Joins two piston rods to the moving table of an air slide. Datum: the table's front face, centreline, rod axes; x forward, z up.

- Table: M4 threads at y ±18.5, z 20; slip fits for 3 mm dowels at z 22.4, a round hole at y 7 and a slot along y at y -7. Its face is 47 mm wide and spans z 12.5 to 25.7.
- Rods at y ±13, z 0. Each ends in an 11.5 mm sleeve, 5.1 mm long, between a 14 mm collar behind the plate and a 14 mm washer, 4 mm thick, in front. The rods must be free to shift 0.2 mm sideways.
- Tooling: two M6 in front, 24 mm apart at z 12.5; nothing may stand proud there.
- A rubber stop, 11 mm in diameter with an 11.8 mm foot, snaps in at the rear, y 0, z 4.5.
- Loads: at the outward stop, 220 N rearward from each rod; at the return stop, 610 N forward on the rubber and 105 N rearward from each rod.
- 3,000 a year.

The sleeves set the web at 5 mm: they are 5.1 mm long, so collar and washer hold the plate with 0.1 mm of play. The washers then need recesses 15 mm wide and 5 mm deep, and the plate is 10 mm thick so that they stay below its face.

The sleeves stand in 12 mm slots, open below, with 0.25 mm of room on each side. The rods push and pull but cannot steer the table. The return stop loads the M4 screws most. It pushes the plate's foot away from the table, and the plate pivots on its top edge, 5.7 mm above the screws: (610 x 21.2 - 210 x 25.7) / 5.7 = 1,320 N, shared by two.

6061-T6 flat bar, milled in two set-ups and anodised, suits a shape made of slots and holes. The stop's seat is 2 mm deep with a 12 mm undercut for its foot. Dowels are pressed in here, since the table's holes are the slip fit.

CAD program (build123d, mm):

```python
"""End plate."""

import math
from build123d import *

BORE_Y = 13
BORE_Z = 11
BALL_Z = 26  # the table's own datum, over the slide's base as BORE_Z is for the rods; TABLE_TOP, PLATE_SCREW_Z and PLATE_DOWEL_Z count from it
PITCH = {2: 0.4, 4: 0.7, 5: 0.8, 6: 1.0}  # ISO metric coarse
RUN_OUT = 1.5  # pitches of plain hole under a blind thread
DRILL_POINT = 140
LEAD_IN = 0.3
REAM_STOCK, REAM_SHORT = 0.2, 0.5  # a blind reamed hole is drilled so much smaller and deeper
DOWEL_D, DOWEL_L = 3, 8  # ISO 2338
DOWEL_TIGHT = DOWEL_D - 0.02
M4_CLEAR, M4_HEAD_D, M4_HEAD_DEPTH = 4.5, 7.5, 5  # for ISO 4762 M4
TABLE_W = 47
TABLE_TOP = 11
LAND_H = 0.3
SHOULDER_Z = TABLE_TOP - LAND_H
TOP_BEVEL = 2
PLATE_SCREW_Y = 18.5
PLATE_SCREW_Z = 5
PLATE_DOWEL_Y, PLATE_DOWEL_Z = 7, 7.4
PLATE_T, PLATE_BOTTOM = 10, -7.5
PLATE_RISE = BALL_Z - BORE_Z
PLATE_TOP = PLATE_RISE + SHOULDER_Z
FORK_W = 12  # a slot for each floating bushing, open below
FORK_RECESS_W, PLATE_WEB = 15, 5
TOOL_Y, TOOL_Z = 12, 12.5  # M6 for tooling
END_BUMPER_D, END_BUMPER_Z, END_BUMPER_SEAT, END_BUMPER_LEAD = 11, 4.5, 2, 0.5  # 530 N/mm: gives 1.2 at 7 bar and 0.11 J
UNDERCUT_D = END_BUMPER_D + 1
UNDERCUT_W = 1
SIDES = (-1, 1)
FORWARD = (0, 90, 0)
BOTTOM = (Align.CENTER, Align.CENTER, Align.MIN)


def turned(outline):
    """The solid that an outline of (diameter, z) corners sweeps about Z."""
    with BuildPart() as solid:
        with BuildSketch(Plane.XZ):
            Polygon(*[(d / 2, z) for d, z in outline], align=None)
        revolve(axis=Axis.Z)
    return solid.part


def point_of(d):
    """Length of a drill's point."""
    return d / 2 / math.tan(math.radians(DRILL_POINT / 2))


def drill_depth(d, depth):
    """Full-diameter depth of the hole for a blind thread."""
    return depth + RUN_OUT * PITCH[d]


def tapped(d, depth, core=None, to=None):
    """A tapped hole down from Z = 0: lead-in, thread, and the tap drill's run-out."""
    core, to, lead = core or d - PITCH[d], to or drill_depth(d, depth), PITCH[d] / 4
    return turned([(0, 0), (d + 2 * lead, 0), (d, -lead), (d, -depth), (core, -depth), (core, -to), (0, -to - point_of(core))])


def plain(d, depth, lead=LEAD_IN):
    """A flat-bottomed hole down from Z = 0, with a lead-in."""
    return turned([(0, 0), (d + 2 * lead, 0), (d, -lead), (d, -depth), (0, -depth)])


def reamed(d, depth):
    """A blind reamed hole down from Z = 0, with the drill's run-out under it."""
    core, to = round(d - REAM_STOCK, 1), depth + REAM_SHORT
    return turned([(0, 0), (d + 2 * LEAD_IN, 0), (d, -LEAD_IN), (d, -depth), (core, -depth), (core, -to), (0, -to - point_of(core))])


def slot(width, length, depth, lead=LEAD_IN, root=0):
    """A slot along X, or a hole if it is no longer than wide, down from Z = 0."""
    with BuildPart() as room:
        for grow, down, taper in [(0, depth, 0)] + [(2 * lead, lead, 45)] * bool(lead):
            with BuildSketch():
                SlotOverall(length + grow, width + grow) if length > width else Circle((width + grow) / 2)
            extrude(amount=-down, taper=taper)
        if root:
            fillet(room.faces().sort_by(Axis.Z)[0].edges(), root)
    return room.part


def sink(cutter, outward, points):
    """Cuts a hole at each point of a face that looks toward outward."""
    with Locations(*[Plane(origin=p, z_dir=outward).location for p in points]):
        add(cutter, mode=Mode.SUBTRACT)


def mirrored(half):
    """An outline from its +Y half."""
    return half + [(-y, z) for y, z in reversed(half)]


def plate_outline():
    side = TABLE_W / 2
    return mirrored([(side, PLATE_BOTTOM), (side, PLATE_TOP - TOP_BEVEL), (side - TOP_BEVEL, PLATE_TOP)])


screws = [(PLATE_T, s * PLATE_SCREW_Y, PLATE_RISE + PLATE_SCREW_Z) for s in SIDES]
with BuildPart() as plate:
    with BuildSketch(Plane.YZ):
        Polygon(*plate_outline(), align=None)
    extrude(amount=PLATE_T)
    chamfer(plate.faces().sort_by(Axis.X)[-1].edges(), LEAD_IN)
    with Locations(*[Location((PLATE_T, s * BORE_Y, PLATE_BOTTOM), FORWARD) for s in SIDES]):
        add(slot(FORK_W, FORK_W - 2 * PLATE_BOTTOM, PLATE_T, 0), mode=Mode.SUBTRACT)
        add(slot(FORK_RECESS_W, FORK_RECESS_W - 2 * PLATE_BOTTOM, PLATE_T - PLATE_WEB), mode=Mode.SUBTRACT)
    sink(plain(M4_HEAD_D, M4_HEAD_DEPTH), (1, 0, 0), screws)
    sink(plain(M4_CLEAR, PLATE_T), (1, 0, 0), screws)
    sink(tapped(6, PLATE_T), (1, 0, 0), [(PLATE_T, s * TOOL_Y, TOOL_Z) for s in SIDES])
    sink(plain(END_BUMPER_D, END_BUMPER_SEAT, END_BUMPER_LEAD), (-1, 0, 0), [(0, 0, END_BUMPER_Z)])
    sink(Cylinder(UNDERCUT_D / 2, UNDERCUT_W, align=BOTTOM, mode=Mode.PRIVATE), (-1, 0, 0), [(END_BUMPER_SEAT, 0, END_BUMPER_Z)])
    sink(reamed(DOWEL_TIGHT, DOWEL_L / 2), (-1, 0, 0), [(0, s * PLATE_DOWEL_Y, PLATE_RISE + PLATE_DOWEL_Z) for s in SIDES])

result = plate.part
```
